Two gear pinions stand side by side in a robot's wrist, each in taper roller bearings. One part has to hold both sets of bearings in their bores.

Datum: the midpoint between the pinion axes, on the floor of the gear room. "Along" is the line through both axes.

- Pinion axes: 23.05 mm each way along. The bearings' outer rings are 40 mm across; a 28 × 40 mm shim on each ends level with the floor.
- A 17 mm gear hub turns on each axis and must run free.
- M5 threads in the floor: 51 mm each way along, and 15 mm each way across.
- Each pinion thrusts outward with up to 5.7 kN.
- Room: walls 23 mm from each pinion axis and 8.5 mm from the end threads; 44 mm gears start 10 mm above the floor, and the 26 mm gears that drive them, on axes 33 mm from the pinions' own, start 8.5 mm above it.
- Runs in oil. 1,500 a year.

One plate over both bores shares the four screws, where two separate rings would crowd each other at 46 mm spacing. I draw a 45 mm disc round each pinion and run both out to 8 mm radius ears at the end screws. That leaves 0.5 mm to the walls.

The 24 mm holes clear the 17 mm hubs by 3.5 mm all round and still cover the shims fully.

Thickness follows from the thrust. The plate spans 51 mm from an end screw to the middle pair, and 5.7 kN on the shim ring bends it with about 41 N m at the pinion's centre. There only 45 − 24 = 21 mm of width is left. At 6 mm thick that is 41,000 / (21 × 6² / 6) = 325 MPa, too much for mild steel and easy for wear steel of 450 HB. Six millimetres also stays 4 mm below the 44 mm gears, and 2.5 mm below the 26 mm ones, which reach in over the plate's edge.

It is laser-cut and deburred, since a loose burr would end up in the bearings.

CAD program (build123d, mm):

```python
"""Bearing keeper. Its face at z = 6 seats on the gear room's floor, and z = 0 faces the gears.
The midpoint between the pinion axes lies at x = 97.5, y = 0, and the line through them leans 3.7 degrees from y.
Under the keeper each wrist pinion has a shim of its own, picked for 0.03 of preload"""

import math
from collections import namedtuple
from build123d import *

CENTRE = (0, 0)
CLEAR = {3: 3.4, 4: 4.5, 5: 5.5, 6: 6.6, 8: 9, 10: 11, 12: 13.5}
Bolts = namedtuple("Bolts", "m places")


def polar(radius, angle, about=CENTRE):
    return about[0] + radius * math.cos(math.radians(angle)), about[1] + radius * math.sin(math.radians(angle))


def circle_of(count, pcd, about=CENTRE, first=None):
    """Evenly spaced places, which straddle the u axis unless the first angle is given."""
    return [polar(pcd / 2, (180 / count if first is None else first) + k * 360 / count, about) for k in range(count)]


def disc(d, at=CENTRE):
    return [(*at, d / 2)]


Ring = namedtuple("Ring", "bore outer width")
PINION_Y, PINION_Z = 96, 23
J6_LIFT = 3  # one pinion axis lies so much further out in x than the other
J5_PINION_AT, J6_PINION_AT = (PINION_Y, PINION_Z), (PINION_Y + J6_LIFT, -PINION_Z)
KEEPER, KEEPER_AT, KEEPER_SLANT = Ring(24, 45, 6), (PINION_Y + J6_LIFT / 2, 0), math.degrees(math.atan(J6_LIFT / (2 * PINION_Z)))
KEEPER_EARS = circle_of(2, 102, KEEPER_AT, KEEPER_SLANT - 90)
KEEPER_BOLTS = Bolts(5, circle_of(2, 30, KEEPER_AT, KEEPER_SLANT) + KEEPER_EARS)


def spot(side, level, at=CENTRE):
    u, v = at
    return Vector({"X": (level, u, v), "Y": (u, level, v), "Z": (u, v, level)}[side[-1]])


def sign(side):
    return -1 if side[0] == "-" else 1


def on(side, level, at=CENTRE, turn=0):
    """A place on a face: z points out of it, and x lies at the angle turn from u toward v."""
    return Plane(spot(side, level, at), spot(side, 0, polar(1, turn)), spot(side, sign(side))).location


def arcs(outline):
    """Start, middle and end of the arc that each circle gives to an outline."""
    normals = [math.degrees(math.atan2(b[1] - a[1], b[0] - a[0]) - math.acos((a[2] - b[2]) / math.dist(a[:2], b[:2])))
               for a, b in zip(outline, outline[1:] + outline[:1])]
    for (u, v, r), start, end in zip(outline, normals[-1:] + normals[:-1], normals):
        swept = (end - start) % 360 if r > 0 else -((start - end) % 360)
        yield [polar(r, start + swept * part, (u, v)) for part in (0, 0.5, 1)]


def sketch(outline, side="Z", level=0):
    if len(outline) == 1:
        return Face(Wire.make_circle(outline[0][2], Plane(on(side[-1], level, outline[0][:2]))))
    bends = [[spot(side, level, p) for p in arc] for arc in arcs(outline)]
    return Face(Wire([edge for a, b in zip(bends, bends[1:] + bends[:1]) for edge in (Edge.make_three_point_arc(*a), Edge.make_line(a[2], b[0]))]))


def prism(outline, axis, start, end, mode=Mode.ADD):
    return extrude(sketch(outline, axis, start), end - start, dir=spot(axis, 1), mode=mode)


def flat_piece(outline, thick, *bolt_sets):
    """A piece cut from sheet, with clearance holes."""
    with BuildPart() as piece:
        with BuildSketch():
            add(sketch(outline))
            for bolts in bolt_sets:
                with Locations(bolts.places):
                    Circle(CLEAR[bolts.m] / 2, mode=Mode.SUBTRACT)
        extrude(amount=thick)
    return piece.part


def keeper_outline():
    low, high = ((*at, KEEPER.outer / 2) for at in (J6_PINION_AT, J5_PINION_AT))
    return [(*KEEPER_EARS[0], 8), low, high, (*KEEPER_EARS[1], 8), high, low]


with BuildPart() as keeper:
    add(flat_piece(keeper_outline(), KEEPER.width, KEEPER_BOLTS))
    for at in (J6_PINION_AT, J5_PINION_AT):
        prism(disc(KEEPER.bore, at), "Z", 0, KEEPER.width, Mode.SUBTRACT)

result = keeper.part
```
